- **Job:** carry an M18 x 1 barrel sensor on a machine and let the fitter aim it. 50,000 a year, at low cost.
- **Datum:** the swivel centre, on the machine's flat mounting face.
- **Sensor:** its axis runs 20 mm above the face, parallel to it, and passes over the datum in mid-position. Two nuts clamp it, 27.7 mm across corners and 4 mm thick. The rear nut seats 12 mm behind the datum.
- **Swivel mounting:** two M4 screws, each 12.5 mm to one side of the datum. At least 15° each way.
- **Slide mounting:** one M4 screw through the datum. At least 10 mm of sideways travel.
- **Screw heads:** on 9 mm washers.
- **Load:** 100 N along the sensor axis, either way.
- **Surroundings:** indoor factory air, -25 to 70 °C; hands and cables touch the edges.
- **Room:** 40 mm wide, 40 mm high, 25 mm deep.

The nuts need an upright plate and the screws a flat foot, so one strip of 2 mm S235 is bent once. At this volume a progressive die makes it; tumbling and zinc plating follow.

- **Strength:** 100 N x 19 mm = 1,900 N mm. Across the 26.1 mm of metal left beside the curved slots that is 109 MPa, against 235 MPa yield. The screws load the foot more locally than this, so both mountings need a test.
- **Upright:** an 18.5 mm hole clears the barrel. The R15 top corners keep every outer edge at least 15 mm from the axis, beyond the nut's 13.85 mm.
- **Foot:** two curved slots on a 25 mm circle give 17° each way. A straight slot between them gives 12 mm of slide. All are 4.3 mm wide, and the thinnest webs are 2.2 mm, just over one thickness.
- **Bend:** 2 mm inside radius. The curved slots end 2.2 mm from it, so they are pierced after bending.

The part in CadQuery (millimetres):

```python
"""Bracket. The origin is under the middle of the back face; the foot points to -y."""

import math

import cadquery as cq

WIDTH = 35
HEIGHT = 35
DEPTH = 20
THICKNESS = 2
BEND_R = 2  # inside
TOP_R = 15
SENSOR_D = 18.5  # clears an M18 x 1 sensor barrel, IEC 60947-5-2
SENSOR_Z = 20  # sensor axis above the mounting face
FOOT_R = 5
SLOT_W = 4.3  # clears M4 screws, ISO 273 fine
PIVOT = 12  # from the back face to the common centre of the three slots
SLIDE = 12  # travel of a screw in the straight slot
SWIVEL_D = 25  # distance between the screws in the curved slots
SWIVEL = 17  # degrees each way

# Angle section with its bend; back and underside are plain
bracket = (
    cq.Workplane("YZ")
    .polyline(
        [
            (0, 0),
            (0, HEIGHT),
            (-THICKNESS, HEIGHT),
            (-THICKNESS, THICKNESS),
            (-DEPTH, THICKNESS),
            (-DEPTH, 0),
        ]
    )
    .close()
    .extrude(WIDTH / 2, both=True)
    .edges("|X")
    .edges(cq.selectors.NearestToPointSelector((0, -THICKNESS, THICKNESS)))
    .fillet(BEND_R)
    .edges("|X")
    .edges(cq.selectors.NearestToPointSelector((0, 0, 0)))
    .fillet(BEND_R + THICKNESS)
)

# Corners of the upright and of the foot
# The die leaves shallow bypass notches in the side edges, which are drawn plain here
bracket = bracket.edges("|Y").edges(">Z").fillet(TOP_R)
bracket = bracket.edges("|Z").edges("<Y").fillet(FOOT_R)

# Sensor hole
sensor_hole = (
    cq.Workplane("XZ", origin=(0, 0, SENSOR_Z))
    .circle(SENSOR_D / 2)
    .extrude(THICKNESS)
)
bracket = bracket.cut(sensor_hole)

# A straight slot to slide on, between two curved slots to swivel on
straight_slot = (
    cq.Workplane("XY", origin=(0, -PIVOT, 0))
    .slot2D(SLIDE + SLOT_W, SLOT_W)
    .extrude(THICKNESS)
)

c = math.cos(math.radians(SWIVEL))
s = math.sin(math.radians(SWIVEL))
r = SWIVEL_D / 2
r_in = r - SLOT_W / 2
r_out = r + SLOT_W / 2
tip_x = r * c - SLOT_W / 2 * s
tip_y = r * s + SLOT_W / 2 * c
curved_slots = (
    cq.Workplane("XY", origin=(0, -PIVOT, 0))
    .moveTo(r_in * c, -r_in * s)
    .threePointArc((r_in, 0), (r_in * c, r_in * s))
    .threePointArc((tip_x, tip_y), (r_out * c, r_out * s))
    .threePointArc((r_out, 0), (r_out * c, -r_out * s))
    .threePointArc((tip_x, -tip_y), (r_in * c, -r_in * s))
    .close()
    .extrude(THICKNESS)
    .mirror("YZ", union=True)
)

result = bracket.cut(straight_slot).cut(curved_slots)
```
